On the flat top of a motor housing, a box has to lift the power socket, enclose its leads and carry the earth path to the socket's shell. From the box's centre, both housing and socket have M3 screw positions on a 29.4 mm square; the housing has bare 5.5 mm seats 0.6 mm deep there, and ends 21.5 mm to the rear. The socket has a 38 mm square flange, a body 28.6 mm across reaching 6 mm below it and solder cups reaching 11, while a plug stands 6 mm out of the housing and four 2.1 mm leads need slack to be unplugged. Gaskets 1.5 mm thick seal both joints against hosing at a fifth of squeeze, the flange may lie up to 38 mm above the housing, and 10,000 boxes go out a year.

A thin-walled open box with bosses suits die-cast A380. It is 40.4 mm square, which covers the flange and stays clear of the housing's end, and 24.6 mm high. With both gaskets the flange lies 27 mm above the housing, so 10 mm remains between plug and solder cups for the loops of lead.

Walls are 2.8 mm. Solid corner blocks carry 3.4 mm holes right through, so one set of long screws clamps socket, box and housing together. Round each hole a 5.4 mm collar stands out at both ends: 1.2 mm on top, 1.8 mm below, where 0.6 mm enters the housing's seat. The collars locate the box, hold both gaskets at 1.2 mm and, milled bare after painting, conduct the earth. The top opening is 29.8 mm for the socket's body.

The part in build123d (millimetres):

```python
"""Power box. The origin is at its centre, z points up, and z = 0 is its lower rim, 1.2 mm above the housing."""

from build123d import *

DRAFT, CORE_DRAFT, BOSS_DRAFT = 1, 1.5, 2.5
CLEAR = {2.5: 2.9, 3: 3.4, 4: 4.5, 5: 5.5}
BOX_W, BOX_H, BOX_R, BOX_EDGE_R, BOX_WALL, BOX_BOSS = 40.4, 24.6, 3.5, 0.7, 2.8, 11
GASKET_GAP = 1.2
STOP_D = 5.4
STOP_SEAT_H = 0.6
MS_HOLES = 29.4
MS_REAR_L = 6
MS_SEAT_D = 29.8
MS_SCREWS = [(a * MS_HOLES / 2, b * MS_HOLES / 2) for a, b in ((1, 1), (-1, 1), (-1, -1), (1, -1))]


def level(z, toward=1):
    """The level plane at height z, facing up (1) or down (-1)."""
    return Plane((0, 0, z), x_dir=(toward, 0, 0), z_dir=(0, 0, toward))


def outline(points, plane=Plane.XY):
    """A closed outline through (x, y), or (x, y, corner radius)."""
    with BuildSketch(plane) as shape:
        with BuildLine():
            FilletPolyline(*[p[:2] for p in points], radius=[p[2] if len(p) > 2 else 0 for p in points], close=True)
        make_face()
    return shape.sketch


def drafted(sketch, foot, height, angle=DRAFT, edge_r=0):
    """The sketch raised from z = foot, with its sides leaning in and its top edge rounded."""
    with BuildPart() as prism:
        extrude(Pos(0, 0, foot) * sketch, height, dir=(0, 0, 1))
        draft(prism.faces() - prism.faces().filter_by(Plane.XY), level(foot), angle)
        if edge_r:
            fillet(prism.faces().sort_by(Axis.Z)[-1].edges(), edge_r)
    return prism.part


def four_ways(quarter):
    """The first quadrant's points, mirrored into the other three."""
    upper = quarter + [(-x, y, *r) for x, y, *r in reversed(quarter)]
    return upper + [(x, -y, *r) for x, y, *r in reversed(upper)]


def notched_square(half, notch, outer_r, inner_r):
    return outline(four_ways([(half, notch, outer_r), (notch, notch, inner_r), (notch, half, outer_r)]))


def box_room():
    return drafted(notched_square(BOX_W / 2 - BOX_WALL, BOX_BOSS, 2, 3.7), 0, BOX_H - BOX_WALL, CORE_DRAFT, 0.8)


with BuildPart() as box:
    with BuildSketch():
        RectangleRounded(BOX_W, BOX_W, BOX_R)
    extrude(amount=BOX_H, taper=DRAFT)
    fillet(box.faces().sort_by(Axis.Z)[-1].edges(), BOX_EDGE_R)
    add(box_room(), mode=Mode.SUBTRACT)
    for plane, height in ((level(0, -1), GASKET_GAP + STOP_SEAT_H), (level(BOX_H), GASKET_GAP)):  # collars for both gaskets
        with BuildSketch(plane):
            with Locations(*MS_SCREWS):
                Circle(STOP_D / 2)
        extrude(amount=height)
    with BuildSketch(level(BOX_H, -1)):
        Circle(MS_SEAT_D / 2)
    extrude(amount=MS_REAR_L, taper=BOSS_DRAFT, mode=Mode.SUBTRACT)
    with Locations(*MS_SCREWS):
        Hole(CLEAR[3] / 2)

result = box.part
```
